We need the middle top cover of an enclosed linear slide. It spans 530 mm between two end blocks and keeps dust and dropped screws off a ball screw.

Heights are from the slide's base, widths from its middle. The top is flush at 39 mm. On each side runs a 9 mm slot centred at ±27 mm. A sealing strip, 12 x 1 mm, slides along each slot with its underside at 36 mm, and the cover must guide its inner edge. Each end block offers two M3 screws at ±16 mm and seats for two 3 mm dowels at ±11 mm, all at 36 mm height.

The carriage passes beneath. Its round hub has a radius of 14.5 mm about a centre at 20 mm. Four plastic pads, 6 mm across, at ±14.5 mm reach up to 31.8 mm and may support the cover when a hand presses it with 50 N. Yearly need: 600.

The slots leave 45 mm of width. The section is the same all along, so it is an extrusion in 6063-T6, faced to length and drilled only in its ends.

Two demands pull on the thickness. The hub reaches 34.5 mm, so the middle is only 3.5 mm thick and stays 1 mm above it. The end screws and dowels need more metal, so on each side the section drops to a foot at 32 mm, 7 mm thick. The feet also stiffen the long span. They lie 0.2 mm above the pads, which touch only when the cover is pressed.

Each edge has a groove 1.4 mm high and 1.9 mm deep. The strip is 1.5 mm wider than the slot on each side, and that much of it runs in the groove with 0.2 mm above and below. The dowel holes are reamed to 2.98 mm, so the dowels stay in the cover when it is slid into place.

The model, in build123d:

```python
"""Cover."""

import math
from collections import namedtuple
from build123d import *

Bore = namedtuple("Bore", "d depth drill drill_depth", defaults=(None, None))
SIDES = (1, -1)
MOUTH = 0.3
DRILL_POINT = 118
DIE_R = 0.4  # least corner radius of the extrusions
HEIGHT = 39
LENGTH = 530
TRACK_X = 27  # middle of each slot and its strip
SLOT_W = 9
STRIP_T = 1
STRIP_Z = 36
GROOVE_DEPTH, GROOVE_PLAY, LIP_Z = 1.9, 0.2, 34.3
COVER_T, COVER_ARCH_XS, COVER_FOOT_Z = 3.5, (4, 10.5), 32
END_TAP = Bore(3, 10, 2.5, 12)
DOWEL_HOLE = Bore(2.98, 4.5, 2.9, 5.2)
COVER_DOWEL_X = 11
COVER_X = 16
SCREW_ZS = (3, 36)
COVER_SCREWS = [(s * COVER_X, SCREW_ZS[1]) for s in SIDES]
COVER_DOWELS = [(s * COVER_DOWEL_X, SCREW_ZS[1]) for s in SIDES]


def facing(way, at):
    """The place of a hole or fastener whose mouth or head looks along way."""
    return Plane(origin=at, z_dir=way).location


def both_sides(half):
    """A whole outline from its right half; corners are (x, y, radius)."""
    return half + [(-x, y, r) for x, y, r in reversed(half)]


def outline(corners):
    with BuildSketch() as sketch:
        Polygon(*[c[:2] for c in corners], align=None)
        for radius in sorted({c[2] for c in corners} - {0}):
            spots = [c[:2] for c in corners if c[2] == radius]
            fillet([v for v in sketch.vertices() if any(math.dist((v.X, v.Y), p) < 1e-4 for p in spots)], radius)
    return sketch.sketch


def half_section(points):
    """The sketch of a turned shape about z, from (diameter, z)."""
    with BuildSketch(Plane.XZ) as sketch:
        Polygon(*[(d / 2, z) for d, z in points], align=None)
    return sketch.sketch


def point_length(d):
    return d / 2 / math.tan(math.radians(DRILL_POINT / 2))


def drilled(bore, mouth=MOUTH):
    """The room of a hole, down from z = 0, with its lead-in and the drill's point."""
    points = [(0, 0), (bore.d + 2 * mouth, 0), *[(bore.d, -mouth)] * bool(mouth), (bore.d, -bore.depth)]
    if bore.drill_depth:
        points += [(bore.drill, -bore.depth), (bore.drill, -bore.drill_depth), (0, -bore.drill_depth - point_length(bore.drill))]
    else:
        points += [(0, -bore.depth - (0 if bore.drill else point_length(bore.d)))]
    with BuildPart() as room:
        revolve(half_section(points), Axis.Z)
    return room.part


def strip_edge(x, way, foot):
    """Corners of a slot's edge with the strip's groove, from the top down; the metal lies toward way."""
    top, bottom, root = STRIP_Z + STRIP_T + GROOVE_PLAY, STRIP_Z - GROOVE_PLAY, x + way * GROOVE_DEPTH
    return [(x, HEIGHT, DIE_R), (x, top, DIE_R), (root, top, DIE_R), (root, bottom, DIE_R), (x, bottom, DIE_R), (x, LIP_Z, DIE_R),
            (root + way, LIP_Z, DIE_R), (root + 2 * way, foot, DIE_R)]


def cover_corners():
    return both_sides([(COVER_ARCH_XS[0], HEIGHT - COVER_T, 1), (COVER_ARCH_XS[1], COVER_FOOT_Z, 1),
                       *reversed(strip_edge(TRACK_X - SLOT_W / 2, -1, COVER_FOOT_Z))])


def end_places(points):
    """Hole places in both ends of the cover."""
    return [facing((0, way, 0), (x, y, z)) for way, y in ((-1, 0), (1, LENGTH)) for x, z in points]


with BuildPart() as part:
    extrude(Plane.XZ * outline(cover_corners()), LENGTH, dir=(0, 1, 0))
    with Locations(*end_places(COVER_SCREWS)):
        add(drilled(END_TAP), mode=Mode.SUBTRACT)
    with Locations(*end_places(COVER_DOWELS)):
        add(drilled(DOWEL_HOLE), mode=Mode.SUBTRACT)

result = part.part
```
